This piece moves out of a wedge clamp to press on a chassis wall, and draws back so that the module can slide. Make 400 a year.

- Datum: module front y = 0; flange underside z = 0; mm.
- Anchor ramp: from y = 16.8 at the flange, running forward with depth.
- Centre wedge ramp: from y = 28.4, running rearward with depth. Both lean 35° from upright; the centre wedge is 5.5 deep.
- Draw screw: 2.5 across, axis 3.2 below the flange. It stays level while the jaw drops by up to 2.4.
- Return leaf: 2 wide, 0.3 thick, tip at y = 19.5, underside 1.55 above z = 0 when free. The jaw must hold it 0.25 lower at rest.
- Flange pocket for that link: 4.4 wide, 2.5 deep, y = 16.1 to 22.2.
- Chassis wall: 7.6 below the flange; at least 1 of free height is wanted at rest. Its rear edge must not catch the jaw as the module slides in.
- Load: 1,420 N on the wall, 1,420 N along the row.

The jaw has to straddle a screw that does not move down with it. A channel 2.6 mm wide runs its whole length and leaves a 1 mm floor as the clamping face. At rest the floor clears the screw by 0.27 mm, and the gap grows as the jaw drops.

At 5.72 mm high it leaves 1.9 mm of free height. The toes have 0.5 mm chamfers, so they ride onto the chassis wall.

An eye 2.4 mm high bridges the channel and enters the flange pocket. The underside of its 0.8 mm roof sits 1.6 mm above the flange face, which holds the leaf down by the required 0.25 mm. A window through the floor lets the cutter reach under that roof.

The part is milled from 7075-T6, nickel plated and coated with dry film, except on the clamping face. With the jaw 1.9 mm out, the rear ramp touches over about 12 mm² and bears about 130 MPa, well under yield.

The part in FreeCAD (millimetres):

```python
"""Front jaw."""

import FreeCAD as App
import Part
from FreeCAD import Vector
from math import radians, tan

FRAME_L = 79
CORNER_R = 0.5
SEAM = 0.1
LOCK_W = 5.4
LOCK_H = 5.72
RAMP, LAND = 35, 0.5  # from the upright
RAMP_1 = 16.8
RAMP_2 = 28.4
CHANNEL_W, JAW_FLOOR = 2.6, 1
EYE_L, EYE_W, EYE_H, EYE_ROOF = 2.5, 4.2, 2.4, 0.8  # each jaw hangs on the return spring by an eye
STUD_Y = 41
EYE_REACH = 21
FRONT_EYE = STUD_Y - EYE_REACH
WINDOW_L = EYE_L + 2 * CHANNEL_W + 2 * SEAM  # the eye is milled out through the jaw's floor
RUN = tan(radians(RAMP))


def toe_end(y, lean):
    """A jaw's ramp: its toe is chamfered, so that it rides onto the chassis rib."""
    toe = y + lean * RUN * (LOCK_H - LAND)
    return [(y, 0), (toe, LAND - LOCK_H), (toe - lean * LAND, -LOCK_H)]


side = toe_end(RAMP_1, -1) + toe_end(RAMP_2, 1)[::-1]

eye = Part.makeBox(EYE_W, EYE_L, EYE_H, Vector(-EYE_W / 2, FRONT_EYE - EYE_L / 2, 0))
uprights = [e for e in eye.Edges if abs(e.tangentAt(e.FirstParameter).z) > 0.9]
eye = eye.makeFillet(CORNER_R, uprights)

channel = Part.makeBox(
    CHANNEL_W,
    FRAME_L,
    LOCK_H - JAW_FLOOR + EYE_H - EYE_ROOF,
    Vector(-CHANNEL_W / 2, 0, JAW_FLOOR - LOCK_H),
)

r = CHANNEL_W / 2
y1 = FRONT_EYE - WINDOW_L / 2 + r
y2 = FRONT_EYE + WINDOW_L / 2 - r
outline = Part.Wire([
    Part.LineSegment(Vector(r, y1, 0), Vector(r, y2, 0)).toShape(),
    Part.Arc(Vector(r, y2, 0), Vector(0, y2 + r, 0), Vector(-r, y2, 0)).toShape(),
    Part.LineSegment(Vector(-r, y2, 0), Vector(-r, y1, 0)).toShape(),
    Part.Arc(Vector(-r, y1, 0), Vector(0, y1 - r, 0), Vector(r, y1, 0)).toShape(),
])
window = Part.Face(outline).extrude(Vector(0, 0, -LOCK_H))

points = [Vector(-LOCK_W / 2, y, z) for y, z in side]
wedge = Part.Face(Part.makePolygon(points + points[:1])).extrude(Vector(LOCK_W, 0, 0))
wedge = wedge.fuse(eye).cut(channel).cut(window).removeSplitter()

result = wedge
Part.show(result)
```
